The lower end of a prosthetic ankle's actuator is a screw with an eye, which must not turn and which carries 4.6 kN of tension at full extension. Measured from the eye's centre, the eye holds a bush of 10 mm diameter and length for an 8 mm pin, in a slot 10.2 mm wide whose floor is 11 mm away; a rubber cuff of 9.2 mm bore grips the shank from 11.3 to 13.3 mm; and the middle of a rotating nut lies 42.3 to 54.2 mm away, with a left-hand Tr10 × 1.5 thread from 9 to 23 mm on this side of its middle. An equal screw enters from the far end, and the air trapped between the two must escape into the rubber bellows; 500 a year.

Tension through a small eye and thread, repeated at every step, calls for 42CrMo4 steel. The eye is a ball of 8.5 mm radius with two flats 10 mm apart, so it is turned in one piece with the shank and only the flats and holes are milled. It runs into the neck with a 4 mm radius, to keep the notch mild. The neck is 9.6 mm thick there and has 72 mm², so 4.6 kN gives 64 MPa, or about 80 with the notch. The thread's sharp root is the weak spot: the 48 mm² round the vent bore see 96 MPa, and with a notch factor of about 4.5 I estimate 430 MPa, three quarters of the fatigue strength, still to be tested.

The screw is 41 mm long from the eye's centre. At the shortest setting its tip stops 1.3 mm short of the nut's middle, so the two screws don't meet. At the longest, about 8 mm of full thread stay engaged.

A 2.5 mm bore from the tip and a 1.5 mm cross hole behind the thread let the air out. The steel left at the cross hole is about 41 mm², so 4.6 kN gives 110 MPa. Two collars of 11.5 mm diameter keep the cuff in place.

The model, in build123d:

```python
"""Lower screw, drawn upside down: the origin is the eye's centre, and the thread points to -z."""

import math
from typing import NamedTuple
from build123d import *

OUTER = (0, 1, 0)
INNER = (0, -1, 0)
COARSE = {2: 0.4, 2.5: 0.45, 3: 0.5, 4: 0.7, 5: 0.8, 6: 1, 8: 1.25, 10: 1.5}


class Drilling(NamedTuple):
    """A hole from the face at `at`. With `thread` it is tapped that deep to the size d; `mouth` is its countersink's diameter."""
    at: tuple
    along: tuple
    d: float
    depth: float
    thread: float = 0
    fine: float = 0
    reamed: bool = False
    mouth: float = 0
    through: bool = False

    @property
    def pitch(self):
        return self.fine or COARSE[self.d]


def tan(degrees):
    return math.tan(math.radians(degrees))


PIVOT_Z = 120
PIVOT_X = -18  # the ankle's pivot, ahead of the leg's axis
FOOT_PIVOT_X = -14
LEAN = 3
UPPER_PIN = (20, 175)  # x, z on the leg above the ankle
LOWER_PIN = (38, 75)  # x, z on the foot, for a lever of 45
DOME_R = 25
LEAD = 1.5
SCREW_D = 10
SCREW_ROOT = 8.2
FLANK = 15
SCREW_GROOVE = 0.48
EYE_R = 8.5
EYE_W = 10
EYE_NECK_R = 4
BUSH_D = 10
CUFF_FROM, CUFF_TO, BEAD_D, BEAD_W, THREAD_FROM, SCREW_L = 11.3, 13.3, 11.5, 0.8, 17, 41  # from the eye's centre
EYE_HOLES = [Drilling((0, -EYE_W / 2, 0), OUTER, BUSH_D, EYE_W, reamed=True, mouth=10.6, through=True)]
VENT_BORE, VENT_END = 2.5, -14.5  # from the tip to behind the thread, where a cross hole opens into the bellows
VENT_HOLE = Drilling((0, SCREW_ROOT / 2, -(THREAD_FROM + CUFF_TO + BEAD_W) / 2), INNER, 1.5, SCREW_ROOT / 2)
SHANK = Pos(FOOT_PIVOT_X, 0, PIVOT_Z) * Rot(0, -LEAN, 0) * Pos(-PIVOT_X, 0, -PIVOT_Z)
UPPER_EYE = (SHANK * Pos(UPPER_PIN[0], 0, UPPER_PIN[1])).position
LOWER_EYE = Vector(LOWER_PIN[0], 0, LOWER_PIN[1])
HALF_SPAN = (UPPER_EYE - LOWER_EYE).length / 2


def profile(points, plane=Plane.XZ):
    """A closed outline through (u, v) or (u, v, corner radius)."""
    with BuildSketch(plane) as sketch:
        Polygon(*[p[:2] for p in points], align=None)
        for u, v, *radius in points:
            if radius:
                fillet(sketch.vertices().sort_by_distance((u, v, 0))[0], radius[0])
    return sketch.sketch


def drill(holes):
    """Cuts a list of Drillings. A blind thread has its core hole and the drill's point beyond it."""
    for hole in holes:
        r, lip = hole.d / 2, max(hole.mouth, hole.d) / 2
        wall = [(0, -1), (lip, -1), *([(lip, 0), (r, lip - r)] if hole.mouth else [])]
        if hole.thread and not hole.through:
            core = r - hole.pitch / 2
            wall += [(r, hole.thread), (core, hole.thread), (core, hole.depth), (0, hole.depth + core * tan(20))]
        else:
            wall += [(r, hole.depth + 0.2 * hole.through), (0, hole.depth + 0.2 * hole.through)]
        place = Plane(hole.at, z_dir=hole.along)
        revolve(profile(wall, Plane(hole.at, place.x_dir, -place.y_dir)), Axis(hole.at, hole.along), mode=Mode.SUBTRACT)


def dome_z(r, radius=DOME_R):
    return math.sqrt(radius ** 2 - r ** 2)


def arc_profile(points, radius, blend=0):
    """Half a section: straight through the points, and closed by an arc from the last to the first. `blend` rounds the corner where the arc starts."""
    with BuildSketch(Plane.XZ) as sketch:
        with BuildLine():
            Polyline(*points)
            RadiusArc(points[-1], points[0], radius)
        make_face()
        if blend:
            fillet(sketch.vertices().sort_by_distance((*points[-1], 0))[0], blend)
    return sketch.sketch


def thread_grooves(root_d, open_d, root_w, z, turns, left):
    """The groove of a trapezoidal thread, one solid a turn, starting on +x at height z."""
    half = root_w / 2 + abs(open_d - root_d) / 2 * tan(FLANK)
    with BuildPart() as turn:
        with BuildLine() as path:
            Helix(LEAD, LEAD, root_d / 2, lefthand=left)
        sweep(profile([(root_d / 2, -root_w / 2), (open_d / 2, -half), (open_d / 2, half), (root_d / 2, root_w / 2)]), path.line, is_frenet=True)
    return [Pos(0, 0, z + k * LEAD) * turn.part for k in range(turns)]


def screw_groove_z():
    """Where a screw's groove crosses +x, one turn beyond its tip: half a lead from the nut's groove."""
    z = LEAD / 2 - HALF_SPAN
    return z + LEAD * math.floor((-SCREW_L - 1 - z) / LEAD)


def eye_screw_section():
    r, bead, root = SCREW_D / 2 - 0.2, BEAD_D / 2, SCREW_ROOT / 2 - 0.1
    vent = [(0, VENT_END + VENT_BORE / 2 * tan(20)), (VENT_BORE / 2, VENT_END), (VENT_BORE / 2, -SCREW_L)]
    return arc_profile([(0, EYE_R), *vent, (root, -SCREW_L), (SCREW_D / 2, 1 - SCREW_L), (SCREW_D / 2, -THREAD_FROM), (root, -THREAD_FROM), (root, -CUFF_TO - BEAD_W),
                        (bead, -CUFF_TO - BEAD_W), (bead, -CUFF_TO), (r, -CUFF_TO), (r, -CUFF_FROM), (bead, -CUFF_FROM), (bead, BEAD_W - CUFF_FROM), (r, BEAD_W - CUFF_FROM),
                        (r, -dome_z(r, EYE_R))], -EYE_R, blend=EYE_NECK_R)


left = True

with BuildPart() as screw:
    revolve(eye_screw_section().rotate(Axis.Z, 20), Axis.Z)
    with Locations(*[(0, s * EYE_W, 0) for s in (-1, 1)]):
        Box(2 * EYE_R, EYE_W, 2 * EYE_R, mode=Mode.SUBTRACT)
    drill([*EYE_HOLES, VENT_HOLE])
    for groove in thread_grooves(SCREW_ROOT, SCREW_D + 0.4, SCREW_GROOVE, screw_groove_z(), math.ceil((0.7 - THREAD_FROM - screw_groove_z()) / LEAD), left):
        add(groove, mode=Mode.SUBTRACT, clean=False)

result = screw.part
```
